- Gives a driven wheel of a 55 g toy its grip on tile, wood and laminate, forward and in reverse.
- Needed: 400,000 a year, two per toy.
- Hub: 14 mm across and 5 mm wide. A ridge 15 mm across and 1.2 mm wide runs round its middle, broken by four notches 2 mm wide.
- The wheel's centre is 9 mm above the floor.
- Wheel well: 9.65 mm in radius, with 0.7 mm free beside the hub on the inner side and 0.6 mm on the outer.
- Drive torque: 3.2 mN m for both wheels together. A paw can put 100 N on one wheel.
- Floors carry dust and hair. The tyre must stay on without glue.

Grip and a glueless fit both point to a soft, stretchy material, so this is moulded TPE, elastic enough to strip off its core. The axle's height fixes the outside at 18 mm, and the free tyre is drawn to that. Stretched over the hub it grows to about 18.3 mm, which lifts the axle by some 0.15 mm and leaves about 0.5 mm to the well, so the wheel still turns freely.

The free bore is 13.6 mm on a 14 mm hub, so the tyre sits in tension. A groove inside takes the hub's ridge and keeps the tyre from walking off sideways. Four blocks left standing in the groove fill the ridge's notches and carry the torque, so drive doesn't rest on friction alone.

Twenty-four grooves, 0.35 mm deep, cross the tread and give dust somewhere to go. Between them and the inner groove 1.15 mm of material remains. The edges are rounded by 0.8 mm.

CAD program (CadQuery, mm):

```python
"""Tyre. The bore has its free size, before it is stretched over the hub."""

import cadquery as cq

RIB = 1.2
TYRE_D = 18
TYRE_W = 5
TREADS = 24
TREAD_D = 0.7
HUB_D = 14
HUB_RIDGE = 0.5
STRETCH = 0.4
NOTCHES, NOTCH_W = 4, 2

HUB_MIDDLE = TYRE_W / 2


def ridge():
    """The hub's web runs out as a ridge that keeps the tyre on; its notches drive the tyre."""
    plan = cq.Workplane("XY").workplane(offset=HUB_MIDDLE)
    notches = (
        plan.polarArray(HUB_D / 2, 180 / NOTCHES, 360, NOTCHES)
        .rect(2 * NOTCH_W, NOTCH_W)
        .extrude(RIB, both=True)
    )
    return plan.circle(HUB_D / 2 + HUB_RIDGE).extrude(RIB / 2, both=True).cut(notches)


tyre = (
    cq.Workplane("XY")
    .circle(TYRE_D / 2)
    .extrude(TYRE_W)
    .edges("%CIRCLE")
    .fillet(0.8)
    .faces(">Z")
    .workplane()
    .hole(HUB_D - STRETCH)
    .cut(ridge())
)
treads = (
    cq.Workplane("XY")
    .polarArray(TYRE_D / 2, 180 / TREADS, 360, TREADS)
    .circle(TREAD_D / 2)
    .extrude(TYRE_W)
)

result = tyre.cut(treads)
```
